A fitter in work gloves sets a pipe welder's temperature with this control, which turns 270° clockwise from off to 300 °C at 9° per 10 K and must be readable to 10 K from 50 °C up. Measured from the panel's front face, the thermostat's 6 mm spindle ends at 22 mm and has a flat, 4.6 mm across, over its last 12 mm; two screw heads, 7.5 mm across and 1.4 mm high, lie 14 mm either side of the axis, and a fixed reading mark begins 27.5 mm from it. At off the flat faces 90° anticlockwise of that mark, seen from the front. Torque is about 0.1 N·m, the panel may reach 65 °C, the plastic must be self-extinguishing, and 20,000 are made a year.

Reading to 10 K calls for a large scale, so a skirt 52.5 mm across runs out to just inside the fixed mark. From 50 °C up its ticks are 9° apart, about 3.7 mm from each other, and one more marks off. They are sunk 0.4 mm by the tool itself, so no printing step is needed and they cannot rub off. With ticks alone a fitter would have to count long ones to tell 200 °C from 250 °C, and the scale would miss the need to be read to 10 K. So 0, 50, 100 and so on to 300 stand inside the long ticks, 3 mm high and sunk 0.4 mm like them; the skirt has over 5 mm of room there. Each figure is upright when it comes to the fixed mark, and from 50 °C up no tick is more than two from a figure.

The part is injection moulded in flame-retardant PA6 with walls of about 2 mm, cored from behind; the hollow also clears the screw heads. An eight-sided grip, 27 mm over its flats at the top and drafted 3.5°, gives gloved fingers an edge.

The 9 mm hub has a D-shaped bore that carries the torque on the spindle's flat. A 1 mm slit lets the hub spring, so that a steel ring round it can hold it tight as the nylon warms. The hub starts 9 mm above the skirt's rim, where the flat begins.

CAD program (build123d, mm):

```python
"""Knob. Z = 0 is the skirt's rim, KNOB_GAP in front of the panel's front face; SPINDLE_L counts from the panel's back, THIN behind that face."""

from math import radians, tan
from build123d import *

THIN = 1
KNOB_GAP, KNOB_H, KNOB_WALL = 1, 26, 2
SKIRT_D, RIM_H, SKIRT_H = 52.5, 2.5, 8
GRIP_AF, GRIP_DRAFT, DISH_D, DISH = 27, 3.5, 21, 0.5
TICK_STEP, TICK_DEPTH, ZERO_AT = 9, 0.4, -90  # a tick every 10 K
SHORT_TICK, LONG_TICK = (2.8, 0.6), (4, 1)
FIGURE_W, FIGURE_H, FIGURE_PITCH = 1.8, 3, 2.5
# Each digit is a block that its gaps (x, y, width, height) cut to strokes 0.5 wide
GAPS = {"0": [(0, 0, 0.8, 2)],
        "1": [(-0.35, 0, 1.5, 3.4)],
        "2": [(-0.35, 0.625, 1.5, 0.75), (0.35, -0.625, 1.5, 0.75)],
        "3": [(-0.35, 0.625, 1.5, 0.75), (-0.35, -0.625, 1.5, 0.75)],
        "5": [(0.35, 0.625, 1.5, 0.75), (-0.35, -0.625, 1.5, 0.75)]}
HUB_D, HUB_SLIT, KNOB_FIT = 9, 1, 0.1
SPINDLE_D, SPINDLE_FLAT, SPINDLE_L, FLAT_L = 6, 4.6, 23, 12
HUB_END = SPINDLE_L - FLAT_L - THIN - KNOB_GAP
UP = (Align.CENTER, Align.CENTER, Align.MIN)
DOWN = (Align.CENTER, Align.CENTER, Align.MAX)


def knob_form(inset):
    """Conical skirt and eight-sided grip, inset from the knob's skin."""
    lean = tan(radians(GRIP_DRAFT))
    rim = SKIRT_D / 2 - inset
    with BuildPart() as form:
        with BuildSketch(Plane.XZ):
            Polygon((0, 0), (rim, 0), (rim - RIM_H * lean, RIM_H - inset / 2), (GRIP_AF / 2 - inset, SKIRT_H - inset / 2),
                    (0, SKIRT_H - inset / 2), align=None)
        revolve()
        with BuildSketch():
            RegularPolygon(GRIP_AF / 2 + KNOB_H * lean - inset, 8, major_radius=False, rotation=22.5)
        extrude(amount=KNOB_H - inset, taper=GRIP_DRAFT)
    return form.part


bottom, ceiling = HUB_END + FLAT_L, KNOB_H - DISH - KNOB_WALL
with BuildPart() as ticks:  # and their figures
    with BuildSketch():
        for step in (0, *range(5, 31)):  # off, and 50 to 300 C
            length, width = SHORT_TICK if step % 5 else LONG_TICK
            with PolarLocations(SKIRT_D / 2 - 1 - length / 2, 1, ZERO_AT + step * TICK_STEP):
                Rectangle(length, width)
            if step % 5 == 0:  # a figure inside each long tick, upright at the fixed mark
                digits = str(10 * step)
                with PolarLocations(SKIRT_D / 2 - 2 - length - FIGURE_H / 2, 1, ZERO_AT + step * TICK_STEP), Locations(Rot(Z=-90)):
                    for i, digit in enumerate(digits):
                        with Locations(((i - (len(digits) - 1) / 2) * FIGURE_PITCH, 0)):
                            Rectangle(FIGURE_W, FIGURE_H)
                            for x, y, w, h in GAPS[digit]:
                                with Locations((x, y)):
                                    Rectangle(w, h, mode=Mode.SUBTRACT)
    extrude(amount=SKIRT_H)
    with Locations((0, 0, -TICK_DEPTH)):
        add(knob_form(0), mode=Mode.SUBTRACT)
with BuildPart() as knob:
    add(knob_form(0))
    chamfer(knob.edges().group_by(Axis.Z)[-1], 0.4)
    with Locations((0, 0, KNOB_H)):
        Cone(DISH_D / 2 - DISH, DISH_D / 2, DISH, align=DOWN, mode=Mode.SUBTRACT)
    with Locations((0, 0, -DISH)):
        add(knob_form(KNOB_WALL), mode=Mode.SUBTRACT)
    add(ticks.part, mode=Mode.SUBTRACT)
    with Locations((0, 0, HUB_END)):
        Cone(HUB_D / 2 - 0.02, HUB_D / 2 + 0.12, ceiling - HUB_END, align=UP)
    chamfer(knob.edges().filter_by(GeomType.CIRCLE).filter_by_position(Axis.Z, HUB_END - 0.01, HUB_END + 0.01), 0.5)
    fillet(knob.edges().filter_by_position(Axis.Z, ceiling - 0.01, ceiling + 0.01), 0.5)
    with BuildSketch(Plane.XY.offset(bottom)):  # for a 6 mm spindle with a flat
        Circle((SPINDLE_D - KNOB_FIT) / 2)
        split(bisect_by=Plane.YZ.offset(SPINDLE_FLAT - (SPINDLE_D + KNOB_FIT) / 2), keep=Keep.BOTTOM)
    extrude(amount=-FLAT_L, taper=-0.5, mode=Mode.SUBTRACT)
    with BuildSketch(Plane.XY.offset(bottom)):
        Rectangle(HUB_D + 1, HUB_SLIT)
    extrude(amount=-FLAT_L, taper=-0.5, mode=Mode.SUBTRACT)
    with Locations((0, 0, bottom)):
        Cone(1.5, 1.4, ceiling - bottom, align=UP, mode=Mode.SUBTRACT)

result = knob.part
```
